- The backbone of a narrow belt conveyor: the belt slides on it, and the side plates are fixed to it.
- Datum: axis of the inner end roller; X along the belt, Z up.
- End rollers: 30 mm in diameter, axes at X 0 and 906, 32 wide with a 1 mm washer at each side.
- Belt: 30 wide. Its upper run has its underside at Z 15; the lower run passes at Z -15.
- Side plates 8 mm thick lie against both flanks. Belt-tension plates fix at X 872, and a motor bracket at X 200 and 260 on the back.
- An M8 screw passes across at X 48.5 to a neighbouring column.
- The conveyor stands on legs, the outer at X 102. Somebody may lean on the far end with 300 N.
- 12 a year.

Rollers and washers need 34 mm between the side plates, so the bar is 34 wide and spaces them by itself. Its top is at Z 15, level with the rollers, and carries the belt. Its underside is at -5, 10 mm above the returning run. It starts and ends 20 mm from the roller axes, 5 mm clear of them.

A 34 x 20 bar of 6061, ordered sawn from 20 mm plate and cut to 866 mm, needs no milling, only holes drilled and tapped in a jig. Leaning on the end bends it at the outer leg with 300 N x 804 mm = 241 N m. Alone it would see 106 MPa, and the side plates share that.

Four M4 threads a side hold the plates, at half height, where they weaken the bar least. M5 threads take the tension plates and the motor bracket, and a 9 mm hole lets the M8 screw through to the column.

The model, in CadQuery:

```python
"""Bed."""

import cadquery as cq

BOTH = (-1, 1)


def pair(half, middle=0):
    return middle - half, middle + half


PITCH = {3: 0.5, 4: 0.7, 5: 0.8, 6: 1, 8: 1.25, 10: 1.5, 12: 1.75, 16: 2, 20: 2.5}
CLEARANCE = {3: 3.4, 4: 4.5, 5: 5.5, 6: 6.6, 8: 9, 10: 11, 12: 13.5}
SEAT = 190  # cups stand this high above the deck in shuttle, nest and conveyor
DECK = 850
PLATE_T, GUIDE_H, GRIPPER_HALF = 12, 13, 12
SLIDE_FACE = -GRIPPER_HALF
CARRIAGE_FACE = SLIDE_FACE - PLATE_T - GUIDE_H
COLUMN_T = 15
UNLOADER_AT = (306, 3, DECK)
BACK_PLATE_T = 20
BAND_T = 1.5
ROLLER_D = 30
ROLLER_Z = SEAT - BAND_T - ROLLER_D / 2
CONVEYOR_AT = (322, -72, DECK + ROLLER_Z)
CONVEYOR_L = 906
BED_W, BED_Z, BED_ENDS, BED_SCREW_Z = 34, (-5, ROLLER_D / 2), (20, CONVEYOR_L - 20), 5
BED_SCREWS = [158 + 224 * k for k in range(4)]
TIE_X, CHEEK_X, TWIN_Z = UNLOADER_AT[0] - CARRIAGE_FACE + BACK_PLATE_T + COLUMN_T / 2 - CONVEYOR_AT[0], 872, pair(5, BED_SCREW_Z)
DRIVE_X = 230
HANGER_TIES = pair(30)


def bore(points, side, d, depth):
    """Round holes at (x, z) points, into the bed from its front (-1) or back (1) face."""
    return (
        cq.Workplane("XZ", origin=(0, side * BED_W / 2, 0))
        .pushPoints(points)
        .circle(d / 2)
        .extrude(side * depth)
    )


def tapped(points, side, size, depth):
    """Threaded to depth; a blind hole is drilled three pitches deeper."""
    pitch = PITCH[size]
    return bore(points, side, size, depth).union(bore(points, side, size - pitch, depth + 3 * pitch))


result = cq.Workplane("XY", origin=(BED_ENDS[0], -BED_W / 2, BED_Z[0])).box(
    BED_ENDS[1] - BED_ENDS[0], BED_W, BED_Z[1] - BED_Z[0], centered=False
)
for s in BOTH:
    result = result.cut(tapped([(x, BED_SCREW_Z) for x in BED_SCREWS], s, 4, 10.5))
    result = result.cut(tapped([(CHEEK_X, z) for z in TWIN_Z], s, 5, 10))
result = result.cut(tapped([(DRIVE_X + x, BED_SCREW_Z) for x in HANGER_TIES], 1, 5, 11))
result = result.cut(bore([(TIE_X, BED_SCREW_Z)], 1, CLEARANCE[8], BED_W))
```
